- Holds the clip where a robot's harness passes from the shoulder to the upper arm. It turns with the arm, ±120°.
- Datum: shoulder axis; x outward along it, z up the arm, y across, mm.
- Fixing: two standoffs with M4 threads end at x 77, at y ±27, z 27.
- The motor's rear end is at x 70.5.
- Surrounding rubber liner: bore Ø89.
- Clip: one M4 screw at y 15, z 15.5. Its face should be at x 80, level with the shoulder's own clip.
- Harness: 16.6 wide, 12.4 thick. It comes up over the clip's face at y 0, then turns inward over the motor, centred at z 37. Its leads are Ø4, lie 2.1 off that face in the clip, and each turns inward at R12.5 on its centreline.
- Load: only the harness' drag. 1,000 a year.

Only cable drag acts here, so a flat laser-cut disc of DC01, zinc plated, is enough. It is 3 thick, which brings the clip from the standoffs' 77 to the required 80. That also gives the M4 clip screw about four threads, without a nut that would have to fit in front of the motor.

The disc is Ø86 and stays 1.5 clear of the liner all round.

A notch, 22 wide and open at the rim, lets the harness turn inward. That leaves 2.7 beside the bundle at each side. The notch's floor is at z 25 and the bundle's underside at 37 - 6.2 = 30.8, but the leads cut the corner on their way in. The innermost bend about x 71.6, z 20.3, with their inside at R10.5. The disc's outer edge, at x 80, is √(8.4² + 4.7²) = 9.6 from there, so the leads pass it by 0.9 and don't rub. The disc is tumbled after cutting, so that no burr stands in that gap. The notch's inner corners have a radius of 4. Two 4.5 holes take the standoff screws.

CAD program (FreeCAD, mm):

```python
"""Hub plate. x and y here are the brief's y and z; z = 0 is the face on the standoffs, at the brief's x 77."""

import FreeCAD as App
import Part
from FreeCAD import Vector

CLEARANCE = {3: 3.4, 4: 4.5, 5: 5.5, 8: 9}
PLATE_T = 3
CLIP_REACH = 15
HUB_CLIP = (CLIP_REACH, 15.5)
HUB_PLATE_D = 86
HUB_NOTCH = (22, 36, 4)
HUB_POSTS = [(-27, 27), (27, 27)]


def rounded(size, height, middle=(0, 0), z=0):
    """An upright block on a rectangle (width, height, corner radius)."""
    width, length, radius = size
    block = Part.makeBox(width, length, height, Vector(middle[0] - width / 2, middle[1] - length / 2, z))
    corners = [e for e in block.Edges if e.BoundBox.ZLength > height / 2]
    return block.makeFillet(radius, corners)


def tapped(point, d, depth):
    """A tapped hole at its thread's outer diameter, down from the top of the plate."""
    return Part.makeCylinder(d / 2, depth, Vector(*point, PLATE_T), Vector(0, 0, -1))


hub_plate = Part.makeCylinder(HUB_PLATE_D / 2, PLATE_T)
hub_plate = hub_plate.cut(rounded(HUB_NOTCH, PLATE_T + 2, middle=(0, HUB_PLATE_D / 2), z=-1))
for x, y in HUB_POSTS:
    hub_plate = hub_plate.cut(Part.makeCylinder(CLEARANCE[4] / 2, PLATE_T + 2, Vector(x, y, -1)))

# clip screw
hub_plate = hub_plate.cut(tapped(HUB_CLIP, 4, PLATE_T + 1.5))

result = hub_plate.removeSplitter()
Part.show(result)
```
